- Job: the coloured field on a switchgear cover against which a pointer shows, to someone on the ground, whether the breaker is open or closed.
- Datum: the pointer's axis, seen from the front; x to the right, z up.
- The pointer is 67 mm long. It points 22° right of straight down when closed, and 23° left of it when open. Its back runs 3 mm in front of the cover.
- The cover is flat, upright stainless sheet, 1.2 mm thick. A rubber seal of Ø20 sits on it round the axis.
- Room: x from -120 to +65 (a second pointer sweeps beyond that), z from -190 to -11.
- Outdoors for decades: sun, rain, -40 to +40 °C. No load but wind.
- 800 a year.

The pointer's tip travels between about 25 mm right and 26 mm left of its axis, some 62 to 67 mm below it. The field has to lie behind both ends with space to spare.

I make it 125 × 85 mm, centred 59 mm below the axis and 1 mm to the right of it. That leaves at least 35 mm beyond the tip on either side, and the top edge stays 6 mm clear of the seal.

Sheet of 1 mm leaves 2 mm of air under the pointer. Aluminium 5052 doesn't rust under scratched paint. The blank is cut by laser, tumbled so that its edges hold the paint, and painted green.

Plain green behind both ends of the swing would not say which end is which, and a closed breaker could be taken for an open one. So two white marks are screen-printed on the green in outdoor paint, 30 mm high in 5 mm strokes and centred 82 mm below the axis: an I for closed, 33 mm to the right, and an O for open, 22 mm wide, 33 mm to the left. There the pointer points at them and doesn't cover them: its tip stops 6 mm short.

Four 2.6 mm holes, 115 × 75 mm apart, take 2.5 mm rivets. They lie 5 mm in from the edges, well outside the pointer's sweep, so no rivet head comes under it.

The part in build123d (millimetres):

```python
"""State plate. The origin is the middle of its back, 1 mm right of the pointer's axis and 59 mm below it; x points right, y up and z to the front."""

from build123d import *

def corners(width, height, centre=(0, 0)):
    return [(centre[0] + i * width / 2, centre[1] + j * height / 2) for i in (-1, 1) for j in (-1, 1)]


WINDOW_CORNER = 12
LABEL_T = 1
STATE_PLATE = (125, 85)
STATE_PLATE_HOLES = (115, 75)
RIVET_HOLE = 2.6


def pierce(diameter, *places):
    """Cuts round holes in the open sketch, at its origin if no place is given."""
    with Locations(*(places or [(0, 0)])):
        Circle(diameter / 2, mode=Mode.SUBTRACT)


size = STATE_PLATE
thickness = LABEL_T
corner = 1
hole = RIVET_HOLE
places = corners(*STATE_PLATE_HOLES)
window = None

# Printed in white on the painted front, 30 high in strokes of 5: I (closed) centred at (32, -23), O (open), 22 wide, at (-34, -23)
with BuildPart() as part:
    with BuildSketch():
        RectangleRounded(*size, corner)
        pierce(hole, *places)
        if window:
            RectangleRounded(*window, WINDOW_CORNER, mode=Mode.SUBTRACT)
    extrude(amount=thickness)

result = part.part
```
